- One of four supports that carry a robotic mower's floating outer shell on its chassis roof and bring it back to centre after a bump.
- Datum: the flat roof, on the support's axis.
- Shell side: a plastic ball of 13 mm, its centre 20 mm up. It is cut off square 1 mm above its centre, and a 9.4 mm neck rises from there.
- A stud runs through the ball. Its 10 mm head hangs below, down to 2.5 mm above the roof, and rises 8 mm when the shell is lifted.
- Roof side: two screws, 22 mm either side of the axis, in 6.4 mm collars that stand 2.6 mm high, under 11 mm washers.
- The shell's underside is 27 mm up.
- Motion: 8 mm in any level direction. Load: about 7 N of shell weight.
- The ball is pushed in by hand and must hold against a 60 N pull.
- Outdoors, in rain and heat. 40,000 a year.

The support has to give in every direction, return, and grip a ball, so one piece of rubber does all three. EPDM of 60 Shore A stands weather and is pressed from a weighed charge.

A hollow cone with walls of about 2.6 mm gives sideways and leaves room for the stud's head. Its wall thickens at the top, which is 24 mm across, round the ball's socket.

The lip's bore is 9.8 mm. It clears the neck but overlaps the ball's square shoulder by about 1.5 mm. A chamfer at the top leads the ball in. I estimate 45 to 85 N to push it in and 75 to 100 N to pull it out, both still to be tested. The socket strips off its core pin because the rubber stretches.

The foot is 3 mm thick, and the washers stop on the 2.6 mm collars. The rubber is thus squeezed by 13 per cent, however hard the screws are driven.

The part in CadQuery (millimetres):

```python
"""Shell post."""

import math
import cadquery as cq

SIDES = (1, -1)
ROOF_Z = 266
POST_SCREW_Y = 22
BALL_Z = 286
BALL_D = 13
BALL_SHOULDER, BALL_ROOM = 1, 0.2  # a ball ends in a square shoulder that far above its middle, and the post's lip snaps over it
POST_SOCKET = (12, 4.9, 5.5)  # outer and inner radius of that lip, and its top above the ball's middle
POST_COLLAR = (6.4, 2.6)


def ball_head(z, shoulder):
    """A post's ball about the height z, cut off square that far above its middle."""
    return cq.Workplane("XY", origin=(0, 0, z)).sphere(BALL_D / 2, angle2=math.degrees(math.asin(2 * shoulder / BALL_D)))


def make_shell_post():
    """A hollow cone of 60 Shore A rubber that gives in every direction; the ball on the shell's stud clicks in under the lip at its top."""
    ball, bore, (outer, mouth, top) = BALL_Z - ROOF_Z, 13.2, POST_SOCKET
    foot = cq.Workplane("XY").slot2D(2 * POST_SCREW_Y - 20 + 33, 33, 90).circle(bore).extrude(3)
    cone = (
        cq.Workplane("XZ")
        .polyline([(bore, 0), (bore + 2.5, 0), (bore + 2.5, 3), (outer, ball - 4.5), (outer - 0.3, ball + top), (mouth + 1.2, ball + top),
                   (mouth, ball + top - 2), (mouth, ball), (5.4, ball - 4.5), (outer - 2.3, ball - 6), (bore, 2.5)])
        .close()
        .revolve(360, (0, 0, 0), (0, 1, 0))
    )
    screws = cq.Workplane("XY").pushPoints([(0, s * POST_SCREW_Y) for s in SIDES]).circle((POST_COLLAR[0] + 0.2) / 2).extrude(3)
    return foot.union(cone).cut(ball_head(ball, BALL_SHOULDER + BALL_ROOM)).cut(screws)


result = make_shell_post()
```
